- Holds up one front corner of a robot stand's tote frame.
- Heights count from the floor. The leg's top is level with the frame's, at 590 mm.
- A bought gusset joins it to the front rail. The outer two of its 9 mm holes take M8 bolts into the leg's side, at heights of 522.5 and 567.5 mm, 67.5 mm in front of the rail's face.
- Below stands a bought machine foot, 20 mm high, with an M8 stud 18 mm long.
- Room: 100 mm forward from the rail's face, and 60 mm outward from the gusset's.
- Load: 100 N straight down.
- The frame's fitters may need to shift the joint by a few millimetres on site.
- 12,000 a year, indoors.

With 100 N to carry, strength decides nothing here; the joints do. An extruded, slotted 6063-T6 profile takes M8 nuts anywhere along its length, so the leg needs no drilled holes for the gusset, and the joint can be shifted on site.

The gusset's bolts stand 67.5 mm in front of the rail. A section of 45 × 90 mm, set against the plane of the rail's face, has a slot exactly there, in the middle of its front cell. A single 45 mm cell would stand clear of the rail.

The length is 590 − 20 = 570 mm. The profile's core holes are 6.8 mm, which is the tapping size for M8. So the foot needs only a thread, 22 mm deep for its 18 mm stud. I tap the front cell, and the load then runs down in line with the gusset's bolts. The leg is sawn, gets this one tapped hole, and has the rims of its ends chamfered by 0.3 mm, which the program doesn't draw.

The part in FreeCAD (millimetres):

```python
"""Leg. Its lower end is at z = 0, which is 20 mm above the floor, and its front is toward -y."""

import FreeCAD as App
import Part
from FreeCAD import Vector

GRID = 45
RAIL_TOP = 590
FOOT = 20
SLOT_LIP, CORE_HOLE = 3, 6.8

across = 1
high = 2
length = RAIL_TOP - FOOT


def turn(angle):
    return App.Placement(Vector(0, 0, 0), App.Rotation(Vector(0, 0, 1), angle))


def drill(shape, place, d, depth):
    """Hole that goes up from place."""
    return shape.cut(Part.makeCylinder(d / 2, depth, place))


def rail(across, high, length):
    """Slotted profile of across x high cells, for M8 slot nuts."""
    h = GRID / 2
    slot = [(h + 1, 4.2), (h - SLOT_LIP, 4.2), (h - SLOT_LIP, 10), (13.5, 10), (7.5, 4)]
    void = [(h, 20.3), (12.3, 20.3), (12.3, 12.5), (6, 6.2)]

    body = Part.makeBox(across * GRID, high * GRID, length, Vector(-across * h, -high * h, 0))
    body = body.makeFillet(2, [e for e in body.Edges if abs(e.Length - length) < 1e-6])

    # One cell has slots on its three free sides and a void toward the other cell
    cell = []
    for a, half in ((0, slot), (90, slot), (180, slot), (270, void)):
        points = [Vector(u, v, 0) for u, v in half + [(u, -v) for u, v in half[::-1]]]
        profile = Part.Face(Part.makePolygon(points + points[:1]))
        cell.append(profile.extrude(Vector(0, 0, length)).transformed(turn(a).toMatrix()))
    for x in (12.3, -20.3):
        cell.append(Part.makeBox(8, 8, length, Vector(x, 12.3, 0)))
    cell.append(Part.makeCylinder(CORE_HOLE / 2, length))

    cuts = []
    for a in (0, 180):
        place = turn(a) * App.Placement(Vector(0, h, 0), App.Rotation())
        cuts += [s.transformed(place.toMatrix()) for s in cell]
    return body.cut(cuts).removeSplitter()


LEG_TAPS = [Vector(0, -GRID / 2, 0)]

part = rail(across, high, length)
for place in LEG_TAPS:
    part = drill(part, place, 8, 22)

result = part.removeSplitter()
Part.show(result)
```
